A pickup hatch needs a glowing frame, so that a customer sees where the cup will appear. Your part spreads the light.

The hatch is 204 mm square with 16 mm corners, in a flat painted steel panel. The panel is free for 40 mm round the opening. A self-adhesive LED frame 1 mm thick sits on the front of your part, covering the band from 6 to 16 mm outside the hatch's edge. A steel bezel on top of that covers the band from 4 to 18 mm. Light should show on both sides of the bezel.

The LED lead comes through a 9 mm hole in the panel, 112 mm below the hatch's centre, and must reach the LEDs unseen. Hands and cups brush past; it is wiped daily. 240 a year.

The bezel hides the LEDs, so the light has to travel sideways and leave at the edges. Opal acrylic does that, and a flat frame can be laser cut from sheet with no tool.

The inner edge follows the hatch exactly, 204 mm square with 16 mm corners, so there is no ledge to catch a cup. The frame is 22 mm wide, which makes it 248 mm outside with 38 mm corners. The bezel ends at 18 mm, so a 4 mm line glows inside it and another outside.

At 4 mm thick it is stiff enough to handle, and the edge is tall enough to be seen from the side. It is glued flat to the panel, so no screw casts a shadow.

One 5 mm hole, 112 mm below the centre, passes the lead. It lies 10 mm from the hatch's edge, wholly under the LED band, and leaves 7.5 mm of acrylic on its narrower side.

CAD program (OpenSCAD, mm):

```openscad
// Hatch light rim. It lies round the hatch, under a bezel that leaves only its two edges glowing.
// The origin is the hatch's centre on the panel's face, and the front is toward -Y.

$fn = 192;

HATCH = 204;
HATCH_R = 16;
RIM = 22;
POCKET_RIM = 20;  // width of a narrower sister rim; half of it is the lead's distance from the opening, on both
LIGHT_RIM = 4;  // thickness of the lit rims

eps = 0.01;

module rounded_square(size, r) {
    offset(r = r)
        square(size - 2 * r, center = true);
}

// Where the lead of a lit rim passes through to its LEDs.
function rim_lead(h) = [0, -h / 2 - POCKET_RIM / 2];

rotate([90, 0, 0])
    difference() {
        linear_extrude(LIGHT_RIM)
            rounded_square(HATCH + 2 * RIM, HATCH_R + RIM);

        translate([0, 0, -eps])
            linear_extrude(LIGHT_RIM + 2 * eps) {
                rounded_square(HATCH, HATCH_R);
                translate(rim_lead(HATCH))
                    circle(d = 5);
            }
    }
```
